- End cap for a tailplane with a symmetric section; one at each end.
- Datum: y from the tailplane's centreline, x forward from the rear face of its rear spar.
- Skins: 0.9 mm thick, ending at y = 445. Inside them the leading edge is at x = 79.5 there, and swept, so that it is 1.4 mm further forward at y = 435; half the height is 6.3 mm at the spar and 8.6 mm at the thickest point.
- The rear spar stops at y = 435, so the last 10 mm inside the skins is free.
- The elevator runs to y = 465, 5 mm behind the spar. The cap should end level with it and stay out of that gap.
- Mass matters: it sits more than 1 m behind the aircraft's balance point.
- Load: handling only. Sun and rain.
- 40 a year.

Mass decides this part, since a gram this far aft has to be balanced by more ahead. The cap is a hollow shell in sintered PA12, painted, with walls mostly near 1.2 mm. Only the nose is solid.

A spigot fills the free 10 mm inside the skins and is bonded to both, with 0.2 mm of clearance to each. It stops 0.5 mm short of the spar's rear face. Outside, the cap starts flush with the skins at y = 445 and tapers by 2.4 mm a side to y = 465, level with the elevator. Its rear is flat and in line with the spar, so the gap to the elevator stays open.

The hollow opens toward the tailplane. Powder comes out there, and the joint hides the opening. The section is symmetric, so the same cap turned over fits the other end.

The model, in FreeCAD:

```python
"""Stabiliser tip. y is the brief's; x = 0 lies 265.5 mm ahead of the rear spar's rear face, which is at x = -265.5."""

import FreeCAD as App
import Part
from FreeCAD import Vector

GLUE = 0.1
HINGE_GAP = 2.5
SKIN = 0.9
STAB_EDGE = (-123, -186)
STAB_HALF = 445
STAB_TIP = 20
STAB_TIP_TAPER = 1.5
STAB_END = 6.3
ELEVATOR_X = -268
ELEVATOR_EDGE = -314
TAIL_WALL = 1.2


def spline(points, tangents):
    """A cubic spline through the points, spaced by their chords, with the given end derivatives."""
    steps = [(b - a).Length for a, b in zip(points, points[1:])]
    inner = range(1, len(points) - 1)
    slopes = [tangents[0]] + [Vector() for i in inner] + [tangents[1]]
    # The slopes that keep the curvature continuous; each pass at least halves the error
    for _ in range(60):
        for i in inner:
            h, k = steps[i - 1], steps[i]
            pull = (points[i] - points[i - 1]) * (3 * k / h) + (points[i + 1] - points[i]) * (3 * h / k)
            slopes[i] = (pull - slopes[i - 1] * k - slopes[i + 1] * h) * (0.5 / (h + k))
    poles = [points[0], points[0] + slopes[0] * (steps[0] / 3)]
    for i in inner:
        h, k = steps[i - 1], steps[i]
        a = points[i] + slopes[i] * (k / 3)
        b = points[i + 1] - slopes[i + 1] * (k / 3)
        poles.append(a + (a - b) * (h / k))
    poles += [points[-1] - slopes[-1] * (steps[-1] / 3), points[-1]]
    knots = [0.0]
    for step in steps:
        knots.append(knots[-1] + step)
    curve = Part.BSplineCurve()
    curve.buildFromPolesMultsKnots(poles, [4] + [1 for i in inner] + [4], knots, False, 3)
    return curve.toShape()


def line(a, b):
    return Part.LineSegment(a, b).toShape()


def stab_side(y, up, out, rear):
    """One side of the stabiliser's NACA 00 section, as far as the rear spar."""
    nose = STAB_EDGE[0] + (STAB_EDGE[1] - STAB_EDGE[0]) * y / STAB_HALF
    spar = ELEVATOR_X + HINGE_GAP

    def naca(x):
        s = (nose - x) / (nose - ELEVATOR_EDGE)
        return 0.2969 * s ** 0.5 - 0.126 * s - 0.3516 * s ** 2 + 0.2843 * s ** 3 - 0.1015 * s ** 4

    def at(x):
        return Vector(x, y, up * STAB_END * naca(x) / naca(spar))

    places = [nose + (spar - rear - nose) * f for f in (0, 0.006, 0.03, 0.08, 0.18, 0.35, 0.55, 0.8, 1)]
    ways = [Vector(0, 0, up)] + [at(x - 0.01) - at(x) for x in places[1:]]
    points = [at(x) + Vector(w.z, 0, -w.x).normalize() * (up * out) for x, w in zip(places, ways)]
    points[-1] = Vector(places[-1], y, points[-1].z)
    return points, [ways[0], ways[-1].normalize()]


def stab_foil(y, out, rear=0):
    """The stabiliser's section; rear carries it on past the rear spar, or stops it short."""
    upper, lower = (stab_side(y, up, out, rear) for up in (1, -1))
    return Part.Wire([spline(*upper), line(upper[0][-1], lower[0][-1]), spline(*lower)])


STAB_REAR_L = 2 * (STAB_HALF - 10)


def stab_room(y, out):
    """Section of the tip's hollow, one wall inside its outline, and its rear corners; the nose stays solid."""
    upper, lower = (stab_side(y, up, out - TAIL_WALL, -0.5 - TAIL_WALL)[0][3:] for up in (1, -1))
    top, bottom = Part.BSplineCurve(), Part.BSplineCurve()
    top.interpolate(upper)
    bottom.interpolate(lower[::-1])
    wire = Part.Wire([top.toShape(), line(upper[-1], lower[-1]), bottom.toShape(), line(lower[0], upper[0])])
    return wire, upper[-1], lower[-1]


stations = (STAB_REAR_L / 2, -2 * GLUE), (STAB_HALF + STAB_TIP / 2, -2 * GLUE), (STAB_HALF + STAB_TIP - TAIL_WALL, -STAB_TIP_TAPER)

tip = Part.makeLoft([stab_foil(STAB_HALF + GLUE, SKIN), stab_foil(STAB_HALF + STAB_TIP, -STAB_TIP_TAPER)], True, True)
plug = Part.makeLoft([stab_foil(y, -2 * GLUE, rear=-0.5) for y in (STAB_REAR_L / 2 + GLUE, STAB_HALF + 1)], True, True)

# The hollow, with one flat face along its rear
wires, tops, bottoms = zip(*(stab_room(*station) for station in stations))
room = Part.makeLoft(list(wires), True, True)
faces = [f for f in room.Faces if abs(f.CenterOfMass.x - tops[0].x) > 0.001]
faces.append(Part.Face(Part.makePolygon([*tops, *bottoms[::-1], tops[0]])))
shell = Part.Shell(faces)
shell.sewShape()
room = Part.Solid(shell)

result = tip.fuse(plug).cut(room)
Part.show(result)
```
